- This panel closes the right end of a washing tank and carries its pump and switch box.
- It fits into a folded shell, 522.6 mm wide and 267.6 mm high inside. The shell runs 20 mm past the panel's wet face. Its top edges turn in 20 mm at front and back only; between them the panel forms the tank's rim.
- Positions are from the middle of the tank floor, as back / up, in mm.
- Pump housing, inside: four M4 studs at 113 and 217 / 189 and 234.
- Switch box, outside: M4 studs at 104 / 197 and 226 / 231. It seals round an area of 96 x 56 mm centred at 165 / 211.
- Earth stud, outside: 180 / 193.
- The pump's lead passes through an M12 gland at 188 / 219. Nothing else may pierce the panel.
- Liquid normally stands 162 mm deep. Filled to the rim, it pushes with about 180 N.
- Alkaline splashes; 3,000 needed yearly.

A flat panel with four flanges suits this job: it can be laser-cut and folded from 1.2 mm DC01, then welded into the shell and powder coated.

The flanges are 20 mm deep and point outward. They end flush with the shell, lie against it for a continuous seam, and leave the wet side flat for the pump housing. The panel measures 522.3 x 267.3 mm, 0.3 mm under the shell's inside each way, so that it slides in and the weld can fill the gap.

Between the shell's turned-in edges, the top flange is a free rim 485 mm long. A 10 mm lip turned down along it stiffens it and keeps the cut edge away from hands. The lip is bent before the flanges.

The one hole is 12.2 mm, for the M12 gland. Its lower edge is 50 mm above the working fill, and it lies inside the area that the switch box seals. Housing, box and earth hang on welded studs, which need no holes.

The part in OpenSCAD (millimetres):

```openscad
// Right end. The origin is the middle of its wet face, with x to the back, y up and z outward.
// FLOOR_Z, END_Z and the height in GLAND_AT are from the ground, 611.2 below the brief's tank floor.

$fn = 96;

SHEET = 1.2;
SEAM = 0.2;  // flanges stop this short of each other at a corner
TANK_W = 525;
TANK_H = 270;
END_D = 20;
LIP = 10;
END_PLAY = 0.15;  // a side, for an end to enter the shell; its seam weld fills it
FLOOR_Z = 610;
WALL_Y = TANK_W / 2 - SHEET;
END_Z = FLOOR_Z + TANK_H / 2 - END_PLAY;  // the ends stand on the floor
GLAND_HOLE = 12.2;
GLAND_AT = [188, 830];
eps = 0.01;

// A strip along x, bent from a wall on y = 0 to a flat on z = 0 that ends at y = reach.
module folded(t, length, reach) {
    rotate([90, 0, 90])
        linear_extrude(length, center = true)
            polygon([
                [t, 3 * t],
                [0, 3 * t],
                for (a = [180:5:270]) 2 * t * [1 + cos(a), 1 + sin(a)],
                [reach, 0],
                [reach, t],
                for (a = [270:-5:180]) [2 * t + t * cos(a), 2 * t + t * sin(a)]
            ]);
}

// A mitred tab on z = 0, turned toward +y from a wall that stands on y = 0.
module tab(t, length, reach) {
    mitre = reach - 3 * t;
    difference() {
        folded(t, length, reach);
        for (end = [0, 1])
            mirror([end, 0, 0])
                translate([0, 0, -eps])
                    linear_extrude(t + 2 * eps)
                        polygon([
                            [length / 2 + eps, reach - mitre - eps],
                            [length / 2 + eps, reach + eps],
                            [length / 2 - mitre - eps, reach + eps]
                        ]);
    }
}

// A panel with flanges folded up. Sides are angles from the one at -y; those in lips are turned in again.
module pan(length, width, height, sides = [0, 90, 180, 270], lips = []) {
    t = SHEET;
    translate([-(length - 4 * t) / 2, -(width - 4 * t) / 2, 0])
        cube([length - 4 * t, width - 4 * t, t]);
    for (side = sides) {
        along = side % 180 == 0 ? length : width;
        across = side % 180 == 0 ? width : length;
        lipped = len([for (lip = lips) if (lip == side) lip]) > 0;
        wall = along - 2 * (t + SEAM);
        rotate([0, 0, side])
            translate([0, -across / 2, 0]) {
                folded(t, along - 4 * t, 3 * t);
                translate([-wall / 2, 0, 2 * t])
                    cube([wall, t, height - (lipped ? 4 : 2) * t]);
                if (lipped)
                    translate([0, 0, height])
                        rotate([0, 180, 0])
                            tab(t, along - 2 * (3 * t + SEAM), LIP);
            }
    }
}

module left_end() {
    pan(2 * (WALL_Y - END_PLAY), TANK_H - 2 * (SHEET + END_PLAY), END_D, lips = [180]);
}

difference() {
    left_end();
    translate([GLAND_AT[0], GLAND_AT[1] - END_Z, -eps])
        cylinder(h = SHEET + 2 * eps, d = GLAND_HOLE);
}
```
